A cable hose on a robot arm ends at the arm's turning base. Design the end piece that holds the hose there and turns its cable downward. Origin: the base's vertical axis at roof level, z up.

The base housing is a smooth painted barrel, 150 mm across, free from z = 60 to 100 on this side. The hose, 30 mm across, ends near (29, -94, 78) and leaves toward -x, rising at 27°. Inside it runs one 8 mm cable, which must come out straight down at x = 29, y = -94. From there it runs to a spring reel that pulls with 15 N. Stay above z = 45, where the cable winds round the foot.

Hose and cable must both be gripped. One per robot, 50 a year.

A sloping socket, an upright neck and a curved pad meet at odd angles. At 50 a year I print this in PA12 powder, where the shape needs neither a mould nor supports.

The socket is 24.5 mm deep, in a 2.5 mm wall. It takes 17 mm of hose, and the 7.5 mm behind the hose's end is left free for the cable to turn down. No shoulder stops the hose there, and pushed right home it would cover about half of the neck's bore, so mark it 17 mm from its end before it goes in. The neck is 13 across with an 8 mm bore, and ends at z = 49. Its mouth is flared by 1 mm, so that the moving cable does not run on an edge.

A 1.5 mm slit runs through the neck and the socket's underside, and lets the walls close. A cable tie in a 4 mm groove on each draws them shut on hose and cable.

The pad is 22 mm high and hollowed to the barrel with 0.1 mm on the diameter for adhesive. It touches over about 55 mm, some 1,200 mm², so the reel's 15 N hardly loads the bond.

CAD program (CadQuery, mm):

```python
"""Hose cuff. Ends the hose, and turns its cable down. It is slit below: a tie in each groove draws it shut on hose and cable."""

import cadquery as cq

HOSE_D = 30
TOOL_CABLE = 8


class CUFF:
    at = (29, -94, 78)  # at the hose's lower end, from the middle of the roof
    slope = 27
    wall = 2.5
    back = 10
    long = 17
    neck = 13
    low = 49
    pad = (70, 92)
    tie = 4
    slit = 1.5


SPIGOT_FIT = 0.1
LARGE_R = 75


def turned(plane, *points):
    """A solid turned about the plane's y axis, from its outline through (r, z)."""
    return plane.polyline(points).close().revolve(360, (0, 0, 0), (0, 1, 0))


def groove(r, z):
    return [(r, z), (r - 0.7, z), (r - 0.7, z + CUFF.tie), (r, z + CUFF.tie)]


c, (x, y, z) = CUFF, CUFF.at
r, neck, bore = HOSE_D / 2 + c.wall, c.neck / 2, TOOL_CABLE / 2
pad_t = c.pad[1] - c.pad[0]

hose_plane = cq.Workplane("XZ", origin=c.at).transformed(rotate=(0, 0, 90 - c.slope))  # y up the hose
neck_plane = cq.Workplane("XZ", origin=(x, y, 0))

pad = (
    cq.Workplane("XY", origin=(0, 0, c.pad[0]))
    .polyline([(x - 2, y + 12), (x + 11, y + 10), (66, -52), (74, -27), (60, -22), (40, -56)])
    .close()
    .extrude(pad_t)
    .edges(cq.selectors.NearestToPointSelector((66, -52, sum(c.pad) / 2)))
    .fillet(20)
)
spigot = cq.Workplane("XY", origin=(0, 0, c.pad[0])).circle(LARGE_R + SPIGOT_FIT / 2).extrude(pad_t)

hose_end = turned(
    hose_plane,
    (0, -c.back), (r - 2, -c.back), (r, 2 - c.back), *groove(r, c.long - c.tie - 2), (r, c.long), (0, c.long),
)
cable_neck = turned(neck_plane, (0, c.low), (neck, c.low), *groove(neck, c.low + 3), (neck, z), (0, z))
cable_bore = turned(neck_plane, (0, c.low), (bore + 1, c.low), (bore, c.low + 3), (bore, z), (0, z))
slit = cq.Workplane("XY", origin=(x - 2 * r, y - c.slit / 2, c.low)).box(
    2 * r + neck + 1, c.slit, z - c.low, centered=False
)
hose_bore = turned(
    hose_plane,
    (0, c.wall - c.back), (HOSE_D / 2, c.wall - c.back), (HOSE_D / 2, c.long), (0, c.long),
)

cuff = (
    pad.cut(spigot)
    .union(hose_end)
    .union(cable_neck)
    .cut(cable_bore)
    .cut(slit)
    .cut(hose_bore)
)

result = cuff
```
